An exercise machine is braked by eddy currents: magnets sit close to a spinning wheel, and a conducting layer on its rim turns the drag into heat.

- The wheel is grey iron. Its rim is 236.08 mm across, 42 wide and 16 thick radially.
- The magnets' faces are at radius 122 when closest, and 40 wide, centred on the rim. At least 1 mm of air must remain.
- Iron behind the layer closes the magnetic field, so the layer should be thin.
- Up to about 270 W goes into the rim at 460 turns a minute, for half an hour or more.
- The layer must stay fixed and centred, cold or hot.
- 10,000 a year.

Aluminium conducts well and is light and cheap, so I make a plain ring of 6063-T6, 240 outside, 2 thick and 42 wide. That leaves 2 mm of air to the magnets and keeps the iron close behind.

Cold, it holds by a shrink fit. The bore is 236, 0.08 under the rim, which stretches the ring by 0.034% and stresses it to about 23 MPa.

Hot, that is not enough. Aluminium grows about 12.5 millionths a degree more than iron, so the fit is gone after some 27 degrees of common warming, and sooner if the ring runs hotter than the rim. Four 4 mm holes, evenly spaced round the middle of the width, therefore take radial pins into the iron. They carry the drag and keep the ring centred while it is loose.

It is turned, bored and parted from tube in one chucking, for an even wall. The holes are drilled with the rim, after shrinking.

CAD program (FreeCAD, mm):

```python
"""Brake ring. The magnets' eddy currents run in it; the iron under it closes their field."""

import FreeCAD as App
import Part
from FreeCAD import Vector

FLY_D = 240
FLY_W = 42
RING_T = 2
RING_PIN_D = 4

d = FLY_D
wall = RING_T
length = FLY_W

base = Vector(0, 0, -length / 2)
result = Part.makeCylinder(d / 2, length, base).cut(Part.makeCylinder(d / 2 - wall, length, base))

# they hold it, centred, when it is hot
pin = Part.makeCylinder(RING_PIN_D / 2, d, Vector(0, 0, 0), Vector(1, 0, 0))
for a in range(45, 360, 90):
    result = result.cut(pin.rotated(Vector(0, 0, 0), Vector(0, 0, 1), a))

Part.show(result)
```
